A frameless motor has to stand on a strain-wave reducer in a robot's shoulder, concentric with it, because the wave generator on the motor's shaft may run only 0.02 mm off the reducer's axis. Heights count from the reducer's upper face, which is 80 mm across, with a 58 mm bore, 2.4 mm deep, and twelve M3 screws on a 74 mm circle that clamp the whole stack. Above comes the motor's housing, which stands 8 mm up and has a bore of 60.04 mm; between them this piece holds the shaft's lower bearing, 32 mm across, from 3 to 10 mm up, free to slide on a wave washer of 60 N that needs 1 mm of room, and it keeps the reducer's grease from leaking at the joint. A thousand are made yearly.

Concentricity decides the shape: two pilots and a bearing seat on one axis, turned from 6061.

The lower pilot is 57.99 mm across and 2 mm long. The upper one is 60.03 mm across. Each has 0.01 mm of play in its neighbour, which keeps the shaft's error within the 0.02 mm allowed.

The bearing seat is 8 mm deep: 7 for the bearing and 1 for the washer, which rests on a lip with a 28 mm bore. The bearing isn't fixed, so the washer can push it up and take the play out of both shaft bearings.

The flange between the two faces is 8 mm thick and 79.5 mm across, just inside the reducer's edge. Twelve 3.4 mm holes let the stack's screws through. On its underside an O-ring groove, 0.75 mm deep on a 63 mm circle, runs inside the screws, so grease can't reach their holes.

The part in FreeCAD (millimetres):

```python
"""Shoulder adapter. Here z = 0 is the face that the reducer stands on; the reducer's upper face is at z = 19."""

import math
import FreeCAD as App
import Part
from FreeCAD import Vector

CLEARANCE = {3: 3.4}
PLAY = 0.04
LEAD_IN = 0.5

outside = 80  # reducer
circle = 74
bolts = 12
ring = 16  # height of the crossed-roller bearing
hat = 3  # flexspline's flange
spline = 60  # circular spline's diameter
bearing = (20, 32, 7)  # bore, outside, width
stator = (60, 35, 26)  # outside, bore, length

ADAPTER_T = 8
SPIGOT = 2
SPRING_ROOM = 1
PILOT_PLAY = 0.01  # of the two pilots that centre the wave generator, which may run 0.02 off the reducer's axis

top = ring + hat
motor = top + ADAPTER_T
lower = motor + SPIGOT - bearing[2]
pilot = spline - 2 - PILOT_PLAY  # the flexspline's bore, which centres the adapter
spigot = stator[0] + PLAY - PILOT_PLAY
seat = bearing[1]
foot = ring + 1


def turned(*profile):
    """A solid of revolution about z from corners (diameter, z), or (diameter, z, chamfer)."""
    corners = [Vector(p[0] / 2, 0, p[1]) for p in profile]
    points = []
    for i, p in enumerate(profile):
        if len(p) == 3:
            for neighbour in (corners[i - 1], corners[(i + 1) % len(corners)]):
                way = neighbour - corners[i]
                way.normalize()
                points.append(corners[i] + way * p[2])
        else:
            points.append(corners[i])
    section = Part.Face(Part.makePolygon(points + [points[0]]))
    return section.revolve(Vector(0, 0, 0), Vector(0, 0, 1), 360)


O_RING_GROOVE = (1.6, 0.75)  # for a cord of 1


def o_ring_groove(d, z):
    width, depth = O_RING_GROOVE
    return turned((d - width, z), (d + width, z), (d + width, z + depth), (d - width, z + depth))


# It closes the reducer, centres the motor on it and holds the rotor's lower bearing, which slides on a wave washer.
adapter_blank = turned(
    (seat - 4, top - 0.5), (pilot + PILOT_PLAY - 6 - PILOT_PLAY, top - 0.5), (pilot - 4, foot), (pilot, foot, 0.3),
    (pilot, top), (outside - 0.5, top, 0.3), (outside - 0.5, motor, 0.3), (spigot, motor),
    (spigot, motor + SPIGOT, LEAD_IN), (seat, motor + SPIGOT, LEAD_IN),
    (seat, lower - SPRING_ROOM), (seat - 4, lower - SPRING_ROOM))

cutters = [o_ring_groove(spline + 3, top)]
for k in range(bolts):
    a = math.radians(360 * k / bolts)
    at = Vector(circle / 2 * math.cos(a), circle / 2 * math.sin(a), top - 1)
    cutters.append(Part.makeCylinder(CLEARANCE[3] / 2, ADAPTER_T + 2, at))

result = adapter_blank.cut(cutters)
Part.show(result)
```
